Inside a robot's hip and knee drives, a short shaft takes the motor's torque to the sun gear of a 24:1 reducer. Zero is the front bearing's gear-side face; plus points to the gear.
- Front ball bearing, 12 x 24 x 6, from 0 to -6.
- Rear ball bearing, 10 x 19 x 5, from -16.5 to -21.5.
- Motor rotor: hub bore 15 mm, from +1.5 to +7.5.
- Sun gear: 14 mm outside, blind bore 8 mm wide and 13.5 mm deep, its back face at +7.5.
- An encoder magnet 6 mm wide and 2.5 mm thick sits on the rear end. The circuit board lies at -26.5.
- The drive's output peaks at 315 Nm and 690° a second, in both directions.
- 120 a year.

The torque here is 315 / 24 = 13 Nm, at about 2,760 rpm. The sun's bore fixes the thinnest place at 8 mm, where 13 Nm gives 130 MPa in shear. C45 takes that, and it turns and knurls well.

All the steps are coaxial, so the piece is plain turning, 42 mm long. A collar 15 mm thick fills the space between the front bearing and the sun: the rotor is pressed onto it, the bearing stops against one end and the sun against the other. Nose and collar are knurled and 0.02 mm over size, so that reversing torque doesn't rest on friction alone. The nose is 13 mm long, 0.5 mm short of the bore's floor, so the sun seats on the collar.

The bearing seats are 12.005 and 10.005 mm, a light press. The step between them stops the rear bearing. The shaft ends flush with that bearing, which leaves 2.5 mm between magnet and board.

The model, in FreeCAD:

```python
"""Large rotor shaft.

z = 0 is the drive's output face, and +z points to the gear. The brief's zero, the front bearing's gear-side face, is at z = -49.
"""

import FreeCAD as App
import Part
from FreeCAD import Vector

LEAD = 0.4                        # lead-in chamfer of seats and spigots
TIGHT = 0.02
K5 = 0.005


def turned(*corners):
    """Revolves corners (diameter, z), or (diameter, z, chamfer), about the z axis."""
    points, path = [Vector(c[0] / 2, 0, c[1]) for c in corners], []
    for k, p in enumerate(points):
        edge = (*corners[k], 0)[2]
        if edge:
            for q in (points[k - 1], points[(k + 1) % len(points)]):
                path.append(p + (q - p).normalize() * edge)
        else:
            path.append(p)
    face = Part.Face(Part.makePolygon(path + path[:1]))
    return face.revolve(Vector(0, 0, 0), Vector(0, 0, 1), 360)


LENGTH = 88
CAP = 13.5                        # the cap's share of the length
GEAR_BACK = 40                    # reducer: depth of its back
SUN_BORE = 8
BEARINGS = (6901, 6800)           # of the rotor: front, rear
JOINT = CAP - LENGTH
BALL_BEARINGS = {6800: (10, 19, 5), 6901: (12, 24, 6)}
BOARD_SEAT = -1


def rotor_heights():
    """The bell's face, the face of the front bearing, and the shaft's end."""
    return -GEAR_BACK - 1.5, -GEAR_BACK - 9, JOINT + BOARD_SEAT + 5


def make_rotor_shaft():
    """Its nose is knurled for the sun, which stops on the collar, and its collar for the rotor."""
    front, rear = (BALL_BEARINGS[b] for b in BEARINGS)
    wide, narrow = front[0] + K5, rear[0] + K5
    bell, top, end = rotor_heights()
    nose, collar, tip = SUN_BORE + TIGHT, front[0] + 3 + TIGHT, bell + 1.5 * SUN_BORE + 1
    return turned((0, tip), (nose, tip, LEAD), (nose, bell), (collar, bell, LEAD), (collar, top), (wide, top), (wide, end + rear[2], 0.3),
                  (narrow, end + rear[2]), (narrow, end, 0.3), (0, end))


result = make_rotor_shaft()
Part.show(result)
```
